- Holds a pair of bearings' inner rings tight on the end of a ball screw.
- Thread on the screw: M8 × 1.
- Datum: the face of a 12 mm spacer that it presses on. A fixed housing lies 1 mm behind that face; a turning coupling hub, 20 mm across, lies 9 mm in front of it.
- Room round the axis: 17 mm below, 18.5 mm above. The fitter reaches it from above with a spanner.
- Pulls up to 1,700 N and turns both ways at 1,500 rpm.
- It must keep its setting, yet come off without harm to the screw's thread.
- 1,500 a year.

Nine millimetres lie between spacer and coupling. The nut takes 8 and leaves 1 mm free.

It is turned from 16 mm hexagon bar in free-cutting steel, so the spanner flats come with the stock. Seating face and thread are cut in one chucking; a face out of square would bend the journal and cock the bearings. Only the end toward the coupling is bevelled, at 30° down to a flat face of 15.5 mm; at the seating end the hexagon is only deburred. With a bevel at both, the two ends would look alike, and the nut could go on the wrong way round and press with the face that was not cut with the thread. The plain end goes to the spacer. A groove round the corners would not do as a mark, since it stands for a left-hand thread.

Reversing drive could loosen it, so an M3 hole runs from one flat to the thread. Between flat and journal there are (16 − 8) / 2 = 4 mm. That holds a 3 mm set screw with a 1 mm soft pad under it, flush with the flat, and the pad spares the thread.

The part in CadQuery (millimetres):

```python
"""Lock nut. z = 0 is the bevelled end toward the coupling; the plain end at z = LOCK_L presses on the spacer."""

import math
import cadquery as cq

JOURNAL_D = 8
LOCK_AF, LOCK_L = 16, 8
LOCK_FACE_D, LOCK_BEVEL = 15.5, 30

reach = LOCK_AF / 4
drop = reach * math.tan(math.radians(LOCK_BEVEL))
r = LOCK_FACE_D / 2

envelope = (
    cq.Workplane("XZ")
    .polyline([(0, 0), (r, 0), (r + reach, drop), (r + reach, LOCK_L), (0, LOCK_L)])
    .close()
    .revolve(360, (0, 0), (0, 1))
)
cross_hole = cq.Workplane("XZ", origin=(0, 0, LOCK_L / 2)).circle(3 / 2).extrude(-LOCK_AF / 2)

nut = (
    cq.Workplane("XY")
    .polygon(6, LOCK_AF / math.cos(math.radians(30)))
    .circle(JOURNAL_D / 2)
    .extrude(LOCK_L)
    .intersect(envelope)
    .cut(cross_hole)
)

result = nut
```
